- Housing that carries a touch screen on the front of a lab cabinet's door.
- Datum: centre of the lead hole in the flat door skin.
- Display: 165 x 104 x 12 mm, visible area 152 x 92 mm, glued in from behind.
- Two foam pads, 25 x 90 x 6 mm, sit on the skin 60 mm either side and 6 mm below the datum; they back the display and should be squeezed.
- Fixing from inside the door: 3.5 mm tapping screws at (±94, 60) and (±94, -105), reaching 12 mm in front of the skin. No screw may show.
- Fingers press with up to 6 N, often gloved, and must reach the screen's edges.
- Indoor use, wiped clean.
- 2,000 a year.

A shell with hidden bosses, a display seat and a shaped front is one moulding, and 2,000 a year carries the tool. ABS is tough, gives a good face and takes tapping screws.

The shell is 220 x 254 mm and 25 mm deep, with 2.5 mm walls and 2° of draft. The display lies against the back of the 160 x 99 mm window, inside a thin rim with about 0.3 mm play a side. Its back then stands 4.5 mm off the skin, which squeezes the 6 mm pads by a quarter, so a finger's push goes into the door.

The screen surround sits 6 mm below the front face. Ramps lead down to it, 24.5 mm long below, 6.5 mm above and 6 mm at the left and right, which helps a gloved finger toward all four edges. Above, the face curves back to 5 mm.

A window no larger than the visible area would miss the need at all four edges. The screen lies 2.5 mm deeper than its surround, so a gloved finger 20 mm wide, with a round tip, stops with its middle 6.6 mm short of the window's edge. Beside a wall that rises 6 mm within 1 mm, in place of the ramps at the left and right, it would stop about 9 mm short. Pressed, it touches only some 5 mm to each side of its middle.

So the window reaches 4 mm past the visible area at the left and right and 3.5 mm below and above, and the recess is 172 x 130 mm at the front face. The finger's middle then comes within 6.6 - 4 = 2.6 mm of the visible area's left and right edges and 6.6 - 3.5 = 3.1 mm of the lower and upper ones, and about 4 mm of its corners, so its pad covers them all. The display keeps a 2.5 mm border to be glued by, and the recess clears the bosses.

Four blind bosses, bored 2.4 to 2.8 mm and 22 mm deep, take the screws from behind.

CAD program (CadQuery, mm):

```python
"""Bezel."""

import cadquery as cq

BEZEL_W, BEZEL_H, BEZEL_D, BEZEL_WALL = 220, 254, 25, 2.5
SCREEN_W, SCREEN_H, SCREEN_Z, SCREEN_D = 160, 99, -6, 19  # the window, larger than the visible area for gloved fingers
DISPLAY = (165, 104, 12)
SIDES = (-1, 1)

BEZEL_SCREWS = [(s * 94, z) for s in SIDES for z in (-105, 60)]


def rounded(width, height, radius):
    return cq.Sketch().rect(width, height).vertices().fillet(radius)


def turned(*corners):
    """The body of revolution of an outline in (r, z)."""
    return cq.Workplane("XZ").polyline(corners).close().revolve(360, (0, 0, 0), (0, 1, 0))


def bezel_body(inset):
    """Flat over the screen, and curving back to the door at its top."""
    top, crest = BEZEL_H / 2 + 1, BEZEL_D - inset
    profile = (
        cq.Workplane("YZ")
        .moveTo(top, 5 - inset)
        .lineTo(top, -1)
        .lineTo(-top, -1)
        .lineTo(-top, crest)
        .lineTo(54, crest)
        .tangentArcPoint((top, 5 - inset), relative=False)
        .close()
        .extrude(BEZEL_W, both=True)
    )
    return (
        cq.Workplane("XY")
        .placeSketch(rounded(BEZEL_W - 2 * inset, BEZEL_H - 2 * inset, 13 - inset))
        .extrude(BEZEL_D + 1, taper=2)
        .intersect(profile)
        .edges()
        .filter(lambda edge: edge.BoundingBox().zmin > 1)
        .fillet(1 if inset else 2)
    )


def screen_recess(wall):
    """From the window's edge out to the bezel's face, with a long ramp below and short ones above and at the sides."""
    low, high, side = 24.5, 6.5, 6
    return (
        cq.Workplane("XY", origin=(0, SCREEN_Z, SCREEN_D - wall))
        .rect(SCREEN_W + 2 * wall, SCREEN_H + 2 * wall)
        .workplane(offset=BEZEL_D - SCREEN_D)
        .center(0, (high - low) / 2)
        .rect(SCREEN_W + 2 * side + 2 * wall, SCREEN_H + low + high + 2 * wall)
        .loft(ruled=True, combine=True)
    )


# a rim locates the display
rim_plane = cq.Plane(origin=(0, SCREEN_Z, BEZEL_D - 2), xDir=(1, 0, 0), normal=(0, 0, -1))
rim = (
    cq.Workplane(rim_plane)
    .placeSketch(rounded(DISPLAY[0] + 3.6, DISPLAY[1] + 3.6, 3))
    .extrude(12, taper=0.7)
    .cut(
        cq.Workplane(rim_plane)
        .placeSketch(rounded(DISPLAY[0] + 0.4, DISPLAY[1] + 0.4, 1.4))
        .extrude(12, taper=-0.7)
    )
)

screen = cq.Workplane("XY", origin=(0, SCREEN_Z, SCREEN_D - BEZEL_WALL)).box(
    SCREEN_W, SCREEN_H, BEZEL_WALL, centered=(True, True, False)
)

bezel = (
    bezel_body(0)
    .cut(bezel_body(BEZEL_WALL))
    .union(screen_recess(BEZEL_WALL))
    .union(rim)
    .cut(screen_recess(0))
    .cut(screen)
)

post = turned((1.4, 0), (3.4, 0), (3.65, BEZEL_D - 1.5), (0, BEZEL_D - 1.5), (0, BEZEL_D - 3), (1.2, BEZEL_D - 3))
for x, y in BEZEL_SCREWS:
    bezel = bezel.union(post.translate((x, y, 0)))

result = bezel
```
